The last stage of a toy claw's planetary reducer needs its carrier, which is also the unit's output. Measure everything rearward from the case's front face.

Three acetal planets turn on it, evenly spaced at 5.4 mm from the axis. They lie from 10.35 to 13.75, with bores of 2.52 mm at the rear and 2.59 at the front. The next stage's plate begins at 14.3, and its sun gear ends at 10.4 on the axis. The fixed ring round the planets is 17.0 mm across inside its teeth.

The case supports the output in 7.0 mm holes through two walls, from 0 to 1.3 and from 7.05 to 8.45. A cross axle, 4.78 mm over 1.8 mm arms, comes in from the front to 7.7. A clutch limits the torque to 0.02 N m, at 83 rpm. 60,000 a year.

One nylon moulding does three jobs: plate, planet pegs and axle socket. Nylon suits acetal planets, and moulded pegs save three steel pins and their pressing.

The pegs carry 0.02 / (3 × 0.0054) = 1.2 N each. At 2.4 mm thick at the root they see about 2 MPa, so plastic is ample. They taper to 2.32 mm, the same way as the planets' bores, which keeps the clearance near 0.19 mm along their length. They end at 14.1, short of the next plate.

The plate is 1.6 mm thick and 15.2 mm across, and turns freely inside the ring. The hub runs forward to the case's front and tapers from 6.8 to 6.6 mm, so both walls support it. Its cross socket is 8 mm deep and narrows to 4.70 mm at the floor, where it grips the axle. The mould parts at the plate: pegs draw one way, hub and socket the other.

CAD program (OpenSCAD, mm):

```openscad
// Output carrier.

$fn = 96;

PITCH = 8;
CROSS_ARM = 1.86;
CROSS_FLOOR = 4.7;  // across the cross socket at its floor
PLAY = 0.1;  // added to the pegs' length
DRAFT = 0.6;
SLOPE = tan(DRAFT);
SOCKET_HUB = 6.8;
PLANET_MODULE = 0.4;
SUN_T = 10;
PLANET_T = 17;
PLANET_ORBIT = PLANET_MODULE * (SUN_T + PLANET_T) / 2;
PLANET_W = 3.8;
PEG_D = 2.4;
CARRIER_R = 7.6;
CARRIER_T = 1.6;
STAGE_AT = 10.2;
eps = 0.01;

// A round post or core pin, of that diameter at end and drafted wider toward start.
module post(diameter, start, end) {
    rotate_extrude()
        polygon([
            [0, start],
            [diameter / 2 + SLOPE * abs(end - start), start],
            [diameter / 2, end],
            [0, end]
        ]);
}

// One arm of the cross, of that width at the floor and drafted wider toward the mouth.
module cross_arm(length, width, mouth, floor) {
    wide = width / 2 + SLOPE * (floor - mouth);
    rotate([90, 0, 0])
        linear_extrude(length, center = true)
            polygon([
                [-wide, mouth],
                [wide, mouth],
                [width / 2, floor],
                [-width / 2, floor]
            ]);
}

// A cross hole that narrows from its mouth to its grip.
module cross_socket(mouth, floor, waist = CROSS_FLOOR) {
    intersection() {
        post(waist, mouth, floor);
        for (angle = [0, 90])
            rotate([0, 0, angle])
                cross_arm(waist + 1, CROSS_ARM, mouth, floor);
    }
}

module carrier_plate(face) {
    post(2 * CARRIER_R, face, face - CARRIER_T);
    for (k = [0:2])
        rotate([0, 0, 120 * k])
            translate([PLANET_ORBIT, 0, 0])
                post(PEG_D - 0.08, face, face + PLANET_W + PLAY);
}

module output_carrier() {
    difference() {
        union() {
            carrier_plate(STAGE_AT);
            post(SOCKET_HUB - 0.18, STAGE_AT - CARRIER_T, 0);
        }
        cross_socket(-eps, PITCH);
    }
}

output_carrier();
```
